In a robot's joint drive, a worm wheel turns the wave generator of a strain wave reducer. This shaft joins the two. Heights are from the face on which the worm case stands.

- Two 6901 bearings (bore 12) carry it, at 3 to 9 mm and at 34 to 40 mm.
- Worm wheel: bore 14, hub from 14 to 33.5 mm, with a 3 mm cross hole at 29.8 mm.
- Wave generator: bore 10, hub from -30 to -10 mm, with a keyway for a 3 mm key. It must not creep along the shaft.
- Between -8 and 2 mm the shaft passes through a 14 mm hole.
- The shaft goes in from the top with the wheel on it. The generator goes on afterwards, from below.
- Torque 6 N m at peak, either way; 200 rpm.
- Runs in grease.
- 90 a year.

The diameters must step so that everything slides on from its own end. I turn the shaft in 42CrMo4, 69.7 mm long. The middle is 14 mm for the wheel, with 12 mm journals on both sides; its shoulders, 25 mm apart, locate the bearings. The lower end drops to 10 mm for the generator.

The wheel is cross-pinned. At 6 N m each end of the 3 mm pin shears at 6 / 0.014 = 430 N, or 61 MPa. The hole is reamed to 2.98 so that the pin holds by its press fit.

The generator has a 12 mm long keyseat, 1.8 deep. The force there is 6 / 0.005 = 1,200 N, or 74 MPa on the seat's flank. An M4 thread in the end takes a screw and washer. The shaft stops 0.3 mm short of the hub's face, so the washer clamps the hub against the 12 mm shoulder and not the shaft's own end.

The model, in OpenSCAD:

```openscad
// Short input shaft.

$fn = 96;

PLAY = 0.04;  // the seats of wheel and generator are half of this under their bores
LEAD_IN = 0.5;
PITCH = 0.7;  // M4
WAVE_SEAT = 10;
WAVE_Z = [-22, -2];
INPUT_PLATE_T = 8;
CASE_T = 40;
WHEEL_PIN = 9.8;
C = LEAD_IN;
eps = 0.01;

// reach: from the worm case to the circular spline.
module input_shaft(reach) {
    tip = WAVE_Z[0] + 0.3 - reach;
    seat = WAVE_Z[1] - reach;
    wave_r = (WAVE_SEAT - PLAY / 2) / 2 - PLAY / 4 + PLAY / 4;
    wheel_r = (14 - PLAY / 2) / 2;
    rotate_extrude()
        polygon([
            [0, tip], [wave_r - C, tip], [wave_r, tip + C],
            [wave_r, seat], [6 - 0.3, seat], [6, seat + 0.3],
            [6, 9], [wheel_r, 9], [wheel_r, CASE_T - 6], [6, CASE_T - 6],
            [6, CASE_T - C], [6 - C, CASE_T], [0, CASE_T]
        ]);
}

// A blind thread, drilled two pitches deeper.
module tap(m, pitch, depth) {
    translate([0, 0, -eps]) {
        cylinder(d = m, h = depth + eps);
        cylinder(d = m - pitch, h = depth + 2 * pitch + eps);
    }
}

// DIN 6885 form A, in a shaft, toward +x.
module keyseat(d, width, depth, length, z) {
    translate([d / 2 - depth, 0, z])
        rotate([0, 90, 0])
            linear_extrude(depth + 1)
                hull()
                    for (side = [-1, 1])
                        translate([side * (length - width) / 2, 0])
                            circle(d = width);
}

WORM_Z = CASE_T / 2;
WAVE_KEY = 12;
WAVE_KEY_Z = WAVE_Z[1] - 8;
PIN_SEAT = 2.98;
reach = INPUT_PLATE_T;

difference() {
    input_shaft(reach);
    keyseat(WAVE_SEAT, 3, 1.8, WAVE_KEY, WAVE_KEY_Z - reach);
    translate([0, 0, WORM_Z + WHEEL_PIN])
        rotate([0, 90, 0])
            cylinder(d = PIN_SEAT, h = 14 + 2 * eps, center = true);
    translate([0, 0, WAVE_Z[0] + 0.3 - reach])
        tap(4, PITCH, 9);
}
```
